The rear wheels of a robotic lawn mower show their screws and hub on the outside, and this part covers them against grass and knocks and must come off for service. Along the axle from the tyre's middle, outward positive, the rim's web has its outer face at 14.5, with ribs beyond radius 87; at 30°, 150° and 270° it has windows 15.1 mm wide between radii 72 and 76.5, behind which ledges at radius 76 and beyond face inward at 3. Screw heads at radius 67.5 reach 16.7, the hub's face reaches 18.5 out to radius 62.5 and its end 22 within radius 13, the mower's width limit allows 54, and 120,000 are needed a year.

Three snap hooks hold the cap, so it goes on in one push without screws. It is moulded in ASA because it faces the sun all season. The disc is 171 mm across, rests with its edge on the rim's web, and bulges to 26.5 mm in the middle to clear the hub's end. Its underside clears the hub's face by at least 0.5 mm. With the disc 0.5 mm lower outside the bulge, the gap near radius 60 would be only 0.13 mm, less than a disc of this size may warp, so it could ride on the hub and lift off the web.

Each hook is 14.4 mm wide and reaches 1 mm under its ledge. To pass, it bends by 1 mm over about 15.5 mm of length; with 1.35 mm of thickness that strains it by 1.5 x 1.35 x 1 / 15.5² = 0.8%, which ASA bears again and again. The hooks' sides fit the windows with about 0.3 mm of play and so centre the cap.

A slot in the disc lies above each hook's nose. Through it a tapered pin of the mould forms the nose, and the tool needs no slides. Six raised spokes mark the face.

The part in build123d (millimetres):

```python
"""Wheel cap."""

import math
from build123d import *

WALL = 3.5
TRACK = 392
HUB_LUG_END = 11
HOOK_R, HOOKS, HOOK_Z = 76, 3, 3
HOOK_HALF, HOOK_BACK, HOOK_NOSE = 7.2, 0.35, 1  # the hooks' sides centre the cap in the rim's windows


def lean(height, draft):
    return abs(height) * math.tan(math.radians(draft))


def both_sides(half):
    """A +x half, and its mirror image back to the start."""
    return [*half, *((-p[0], *p[1:]) for p in reversed(half) if p[0])]


def moved(corners, x=0, y=0):
    return [(p[0] + x, p[1] + y, *p[2:]) for p in corners]


def oblong(width, length, radius=0, x=0, y=0):
    return moved(both_sides([(width / 2, -length / 2, radius), (width / 2, length / 2, radius)]), x, y)


def between(x0, x1, y0, y1, radius=0):
    return oblong(abs(x1 - x0), abs(y1 - y0), radius, (x0 + x1) / 2, (y0 + y1) / 2)


def headings(corners):
    """The corners as points, the way from each to the next, and the turn at each."""
    points = [Vector(c[0], c[1]) for c in corners]
    ways = [(b - a).normalized() for a, b in zip(points, points[1:] + points[:1])]
    return points, ways, [math.atan2(ways[k - 1].cross(way).Z, ways[k - 1].dot(way)) for k, way in enumerate(ways)]


def shrunk(corners, inset):
    """Corners (x, y, radius), anticlockwise and inset smaller all round."""
    points, ways, turns = headings(corners)
    if sum(a.cross(b).Z for a, b in zip(points, points[1:] + points[:1])) < 0:
        return shrunk(corners[::-1], inset)
    points = [p + Vector(0, 0, 1).cross(ways[k - 1] + ways[k]) * (inset / (1 + math.cos(turns[k]))) for k, p in enumerate(points)]
    return [(p.X, p.Y, max(c[2] - inset * math.copysign(1, t), 0.4) if len(c) > 2 and c[2] else 0) for p, c, t in zip(points, corners, turns)]


def outline(corners, z=0, inset=0, plane=Plane.XY):
    """The sketch through corners (x, y, radius), drawn inset smaller all round, z above its plane."""
    corners = shrunk(corners, inset)
    points, ways, turns = headings(corners)
    reach = [c[2] * math.tan(abs(t) / 2) for c, t in zip(corners, turns)]
    room = [min(1, 0.98 * (points[k] - points[k - 1]).length / max(reach[k] + reach[k - 1], 1e-9)) for k in range(len(points))]
    reach = [r * min(room[k], room[(k + 1) % len(room)]) for k, r in enumerate(reach)]
    edges = []
    for k, p in enumerate(points):
        edges.append(Edge.make_line(points[k - 1] + ways[k - 1] * reach[k - 1], p - ways[k - 1] * reach[k]))
        if reach[k]:
            edges.append(Edge.make_tangent_arc(p - ways[k - 1] * reach[k], ways[k - 1], p + ways[k] * reach[k]))
    return plane.offset(z) * Face(Wire(edges))


def prism(corners, z0, z1, draft=1, inset=0, mode=Mode.ADD, plane=Plane.XY):
    """An outline at z0, carried to z1; it narrows on the way by the draft."""
    loft([outline(corners, z0, inset, plane), outline(corners, z1, inset + lean(z1 - z0, draft), plane)], ruled=True, mode=mode)


def pocket(corners, z0, z1, draft=1, inset=0, plane=Plane.XY):
    prism(corners, z0, z1, draft, inset, Mode.SUBTRACT, plane)


def turned(profile, mode=Mode.ADD):
    """A profile (r, z), revolved about z."""
    revolve(outline(profile, plane=Plane.XZ), Axis.Z, mode=mode)


def hook_angles():
    return [30 + 360 * k / HOOKS for k in range(HOOKS)]


web, crown = HUB_LUG_END + WALL, 445 / 2 - TRACK / 2
with BuildPart() as cap:
    # The underside stays 0.5 clear of the hub's face, so that a warped disc still rests on the web
    turned([(0, crown), (20, crown, 12), (29, 22.8, 6), (85, 20.2, 3), (85.5, web), (83.3, web), (83.1, 17.4), (82.4, 18.1), (28.5, 20.6, 8), (19.5, crown - 2.3, 10), (0, crown - 2.3)])
    for a in range(0, 360, 60):  # spokes
        loft([outline([(32, -5, 2.5), (81, -15, 5), (81, 15, 5), (32, 5, 2.5)], z, inset, Plane(Rot(0, 0, a) * Pos(0, 0, 25.4) * Rot(0, 2.6, 0))) for z, inset in ((-2.2, 0), (0.3, 2))], ruled=True)
    for a in hook_angles():  # hooks, each under the window that lets the mould form it
        plane = Plane.XY.rotated((0, 0, a))
        prism(between(HOOK_R - 1.7, HOOK_R - HOOK_BACK, -HOOK_HALF, HOOK_HALF), HOOK_Z - 0.1, 19, -0.6, plane=plane)
        loft([outline(between(HOOK_R - 1.7, HOOK_R + reach, narrow - HOOK_HALF, HOOK_HALF - narrow), z, 0, plane) for z, reach, narrow in ((HOOK_Z - 0.1, HOOK_NOSE, 0), (HOOK_Z - 4, -0.7, 0.1))], ruled=True)
        pocket(between(HOOK_R - HOOK_BACK, HOOK_R + HOOK_NOSE + 0.9, -HOOK_HALF - 0.8, HOOK_HALF + 0.8), HOOK_Z - 0.1, crown, -0.6, plane=plane)

result = cap.part
```
